The rod carries 2,200 N of push and 1,400 N of pull from an oil cylinder's piston to a tool, through a 12 mm bush, seal and wiper, at up to 300 mm/s over 50 mm, with chips and coolant outside. Taking the piston's front face as zero, the piston has an 8 mm bore, chamfered 0.4 mm at its front, and is 9 mm long, with an O-ring at its back, and behind it sits a 9 mm long M8 × 1 nut, bored out to 8.05 mm over the first 1 mm and tightened to 7,500 N; toward the tool, the wiper's lip ends 83 mm away when the rod is drawn in. The tool has an M10 × 1.5 thread 10 mm deep, locked by a nut 8 mm high, and the rod must be held against turning while it is fitted; 600 rods a year.

Seals and grit call for a hard, smooth surface, so the rod is C45, turned at both ends, ground and hard chromed to 12 mm.

The piston sits on a 7.96 mm stub against a shoulder with a 0.4 mm fillet. The plain seat runs 9.5 mm, past the piston's O-ring. The thread relief behind it is the weakest section, 6.5 mm across: 7,500 / 33.2 = 226 MPa of tension from the nut, to which the twist of tightening adds, while normalised C45 yields near 340. Its full radius avoids a sharp notch.

The tool end has 20.5 mm of M10 thread, enough for the lock nut and the tool. Behind it lie two flats, 10 mm apart, for a spanner. They stay 0.8 mm outside the wiper with the rod drawn in, and end in 30° ramps so that the seal's lip rides over them when the rod is fitted.

The part in CadQuery (millimetres):

```python
"""Piston rod."""

import math
import cadquery as cq

ROD_D = 12
M10 = (10, 1.5, 8.5)
M8F = (8, 1, 7)
EDGE = 0.3
LEAD_ANGLE = 30
ROD_GROUND_D = 11.93  # 12 f7 once chromed
ROD_L = 91
TIP_L = 22
TIP_CHAMFER = 1
FLAT_AF, FLAT_L = 10, 5.5
ROD_LEAD, ROD_LEAD_L = 0.6, 1.6
STUB_D, STUB_PLAIN, STUB_L, STUB_RELIEF_D, STUB_RELIEF_W, STUB_CHAMFER = 7.96, 9.5, 18.7, 6.5, 1.5, 0.7
STUB_FILLET = 0.4  # at the shoulder; the chamfer of the piston clears it


def half_section(*steps):
    """The half section of a round piece about X, from (x, diameter) corners."""
    return cq.Workplane("XY").polyline([(x, d / 2) for x, d in steps]).close()


tip, flat_end = -ROD_L - TIP_L, FLAT_L - ROD_L
ramp = (ROD_D - FLAT_AF) / 2 / math.tan(math.radians(LEAD_ANGLE))
outline = half_section((tip, 0), (tip, M10[0] - 2 * TIP_CHAMFER), (tip + TIP_CHAMFER, M10[0]), (-ROD_L, M10[0]),
                       (-ROD_L, ROD_GROUND_D - 2 * ROD_LEAD), (-ROD_L + ROD_LEAD_L, ROD_GROUND_D), (0, ROD_GROUND_D),
                       (0, STUB_D), (STUB_PLAIN, STUB_D), (STUB_PLAIN, M8F[0]), (STUB_L - STUB_CHAMFER, M8F[0]),
                       (STUB_L, M8F[0] - 2 * STUB_CHAMFER), (STUB_L, 0))

reach = STUB_D / 2 + EDGE
shoulder = cq.selectors.BoxSelector((-EDGE, -reach, -reach), (EDGE, reach, reach), boundingbox=True)
rod = outline.revolve(360, (0, 0, 0), (1, 0, 0)).edges(shoulder).fillet(STUB_FILLET)

# thread relief, with a full radius
relief = (
    cq.Workplane("XY")
    .moveTo(STUB_PLAIN + STUB_RELIEF_W / 2, STUB_RELIEF_D / 2 + STUB_RELIEF_W)
    .slot2D(2 * STUB_RELIEF_W, STUB_RELIEF_W, 90)
    .revolve(360, (0, 0, 0), (1, 0, 0))
)

# spanner flats; they end in ramps that the seal's lip rides over
flat = (
    cq.Workplane("XZ")
    .polyline([(-ROD_L, FLAT_AF / 2), (flat_end, FLAT_AF / 2), (flat_end + ramp, ROD_D / 2), (-ROD_L, ROD_D / 2)])
    .close()
    .extrude(ROD_D / 2, both=True)
)

result = rod.cut(relief).cut(flat).cut(flat.mirror("XY"))
```
